- Upper bearing of a steering servo's output shaft.
- Shaft: acetal journal, 5.96 mm, with a 7.2 mm shoulder 0.2 mm below the seat's mouth. Beyond the journal is a 5.9 mm spline with a 0.45 mm chamfer at its tip, which enters the bush first.
- Housing: ABS, seat 9.0 mm across and 2.5 mm deep from its mouth, with a 0.3 mm lead-in and a 6.5 mm shaft hole beyond.
- Load 42 N radial when the servo stalls; otherwise slow sweeps to and fro, 67 rpm at most.
- The shaft's end should not wobble visibly.
- Dust and damp, 0 to 40 °C; nobody will oil it again.
- 100,000 a year.

Slow reversing motion with no later oiling points to sintered bronze, whose pores hold oil. Pressing and sintering also gives this plain ring its shape without cutting, and the bore is sized afterwards.

The bore is 6.0 mm, which leaves 0.04 mm of play on the journal. The outside is 9.08 mm, so it presses 0.08 mm into the ABS and needs no other fixing. At 2.5 mm long it fills the seat and ends flush, where the shaft's shoulder can run against it.

Under the worst load the pressure is 42 / (6.0 x 2.2) = 3.2 MPa, light for bronze. All four edges have 0.15 mm chamfers, each with a 0.15 mm flat land, so that the punches need no feather edge. They lead nothing in, as the lands leave square rims at the bore and the outside: the seat's own lead-in, 9.6 mm across at its mouth, guides the 9.08 mm ring, and the spline's chamfered tip finds the bore ahead of the journal.

CAD program (build123d, mm):

```python
"""Output bush."""

from build123d import *

BUSH_SEAT_D, BUSH_PRESS, BUSH_BORE, BUSH_L, BUSH_CHAMFER, BUSH_LAND = 9.0, 0.08, 6.0, 2.5, 0.15, 0.15  # pressed into the top case
BUSH_D = BUSH_SEAT_D + BUSH_PRESS

with BuildPart() as part:
    with BuildSketch(Plane.XZ):
        inner, outer, bevel = BUSH_BORE / 2, BUSH_D / 2, BUSH_LAND + BUSH_CHAMFER
        end = [(inner, BUSH_CHAMFER), (inner + BUSH_LAND, BUSH_CHAMFER), (inner + bevel, 0), (outer - bevel, 0), (outer - BUSH_LAND, BUSH_CHAMFER), (outer, BUSH_CHAMFER)]
        Polygon(*end, *[(r, BUSH_L - z) for r, z in end[::-1]], align=None)
    revolve(axis=Axis.Z)

result = part.part
```
